The free end of a table's ball screw runs in a 15 x 32 x 9 ball bearing, which this support must hold 28 mm above the bed while letting the screw grow lengthwise. The bed has M8 threads at ±32 mm from the screw axis and 6 mm dowels, 7 mm proud, at ±20, all in one line across; two 20 mm rubber buffers strike the support at ±20, 12 mm above the bed, with 8.5 kN together in an overrun. A carriage passes 25 mm above the axis, the bed's channel is 98 wide, 30 mm is free along the screw, and 400 are needed a year for dry indoor machines.

Running load here is small; the overrun decides the shape. I mill it from 6061-T6, cutting sole and bearing bore in one holding, because that sets the centre height.

The bore is 32.02 and goes straight through the 21 mm length, with no shoulder, so the bearing can slide. The body is 48 wide and 50 high: 8 mm of wall beside the bore, 6 mm above it, and 3 mm clear of the carriage.

Feet 15 high and 82 wide take the M8 screws and back the lower part of the buffers. Tightened to 15 N m, each screw gives about 9.4 kN. The support tips at 2 x 9.4 x 10.5 = 197 N m, and the overrun brings 8.5 x 12 = 102 N m. Friction holds only 0.15 x 2 x 9.4 = 2.8 kN, so the two dowels carry the rest. Their holes are 8 deep and 0.03 over size, so the support lifts off.

CAD program (build123d, mm):

```python
"""Floating support."""

import math
from build123d import *

CLEARANCE = {5: 5.5, 6: 6.6, 8: 9}
DRILL_POINT = 140
REAM_STOCK = 0.2
EDGE = 0.5  # edge breaks and lead-ins
DOWEL_D = 6
FOOT_DOWEL_PROUD = 7
SLIP = 0.03
FLOOR_Z = 27
SCREW_Z = 55
FAR_BUFFER_SPAN = 40  # they meet the floating support just over its sole, in line with its dowels
SUPPORT_L = 21
SUPPORT_W = 82
SUPPORT_BODY_W = 48
SUPPORT_H = 50
SUPPORT_HOLE_SPAN = 64
SUPPORT_FOOT = 15
FLOAT_BORE = 32.02
CENTRE_H = SCREW_Z - FLOOR_Z
SIDES = (-1, 1)
SUPPORT_POINTS = [(0, s * SUPPORT_HOLE_SPAN / 2) for s in SIDES]
SUPPORT_DOWELS = [(0, s * FAR_BUFFER_SPAN / 2) for s in SIDES]
DOWN = (Align.CENTER, Align.CENTER, Align.MAX)


def top(z):
    return Plane.XY.offset(z)


def under(z):
    return Plane(origin=(0, 0, z), x_dir=(1, 0, 0), z_dir=(0, 0, -1))


def front(x, z=0):
    """Square to the screw, facing the floating end."""
    return Plane(origin=(x, 0, z), x_dir=(0, 1, 0), z_dir=(1, 0, 0))


def back(x, z=0):
    """Square to the screw, facing the motor end."""
    return Plane(origin=(x, 0, z), x_dir=(0, -1, 0), z_dir=(-1, 0, 0))


def spots(plane, points=((0, 0),)):
    return [plane.location * Pos(*p) for p in points]


def bore(places, d, depth, lead_in=0.0):
    with Locations(*places):
        Cylinder(d / 2, depth, align=DOWN, mode=Mode.SUBTRACT)
        if lead_in:
            Cone(d / 2, d / 2 + lead_in, lead_in, align=DOWN, mode=Mode.SUBTRACT)


def point_length(d, angle=DRILL_POINT):
    return d / 2 / math.tan(math.radians(angle / 2))


def blind_hole(places, d, depth, point=DRILL_POINT, lead_in=0.0):
    bore(places, d, depth, lead_in)
    with Locations(*[p * Pos(0, 0, -depth) for p in places]):
        Cone(0, d / 2, point_length(d, point), align=DOWN, mode=Mode.SUBTRACT)


def dowel_pilot(d, depth):
    """The drill before the reamer, and its depth."""
    return round(d) - REAM_STOCK, depth + 1


def dowel_hole(places, d, depth):
    blind_hole(places, *dowel_pilot(d, depth))
    bore(places, d, depth, EDGE)


def pedestal_outline(foot_w, foot_h, body_w, height, drop=CENTRE_H):
    """A housing seen along the screw, about its axis: a body between two low feet, whose sole lies drop under the axis."""
    half = [(foot_w / 2, -drop), (foot_w / 2, foot_h - drop), (body_w / 2, foot_h - drop), (body_w / 2, height - drop)]
    return half + [(-y, z) for y, z in reversed(half)]


with BuildPart() as support:
    with BuildSketch(front(0)):
        Polygon(*pedestal_outline(SUPPORT_W, SUPPORT_FOOT, SUPPORT_BODY_W, SUPPORT_H), align=None)
    extrude(amount=SUPPORT_L / 2, both=True)
    for face in (front(SUPPORT_L / 2), back(-SUPPORT_L / 2)):
        bore(spots(face), FLOAT_BORE, SUPPORT_L, EDGE)  # G7 for the 6002
    bore(spots(top(SUPPORT_FOOT - CENTRE_H), SUPPORT_POINTS), CLEARANCE[8], SUPPORT_FOOT)
    dowel_hole(spots(under(-CENTRE_H), SUPPORT_DOWELS), DOWEL_D + SLIP, FOOT_DOWEL_PROUD + 1)

result = support.part
```
